- A spacer between two seals on the needle of a paint spray gun. One seal holds paint, the other compressed air. What leaks past either must drain away, not reach the other.
- Needle: stainless, 4 mm, sliding 2 mm back and forth through the part.
- Bore in the gun body: 8 mm. The part fills the 8 mm of length between the air seal and the paint seal.
- Drain: one passage, 3.3 mm across, enters the bore's side 5 mm from the air seal's end. The part can sit at any angle.
- Paint at 2 bar pushes the paint seal against it, with about 8 N.
- Wet with paint and solvent; taken out for cleaning.
- One in each gun, 400 guns a year.

Leakage runs along the needle, and has to get out sideways whichever way the part is turned. So I cut a groove round the outside, 3.6 mm wide and centred 5 mm from the air seal's end. It covers the whole 3.3 mm drain at any angle. One 2 mm cross hole, drilled right through, joins the needle's side to the groove from both sides.

The outside is 7.94 mm, so it slides into the 8 mm bore and pulls out again for cleaning. The 4.1 mm bore clears the needle by 0.05 mm all round, yet backs up both seals close to the needle.

The groove's floor is 6 mm across. About 11 mm² remains there beside the cross hole, and 8 N makes less than 1 MPa. Strength decides nothing, so I choose free-cutting brass: it turns fast, stands solvent, and won't gall on a stainless needle.

CAD program (CadQuery, mm):

```python
"""Lantern. z runs along the needle from the rear face of the gun's body: the air seal's end is at z = 26, the paint seal's at z = 34."""

import cadquery as cq

LANTERN_Z = (26, 34)
WEEP_Z = 31
PACKING_D = 8

piece = (
    cq.Workplane("XY", origin=(0, 0, LANTERN_Z[0]))
    .circle(PACKING_D / 2 - 0.03)
    .circle(2.05)
    .extrude(LANTERN_Z[1] - LANTERN_Z[0])
    .edges("%CIRCLE")
    .edges(cq.selectors.RadiusNthSelector(-1))
    .chamfer(0.2)
)

groove = (
    cq.Workplane("XY", origin=(0, 0, WEEP_Z - 1.8))
    .circle(PACKING_D / 2)
    .circle(3)
    .extrude(2 * 1.8)
)

# drain holes
drain = (
    cq.Workplane("XZ", origin=(0, 0, WEEP_Z))
    .circle(2 / 2)
    .extrude(PACKING_D / 2, both=True)
)

result = piece.cut(groove).cut(drain)
```
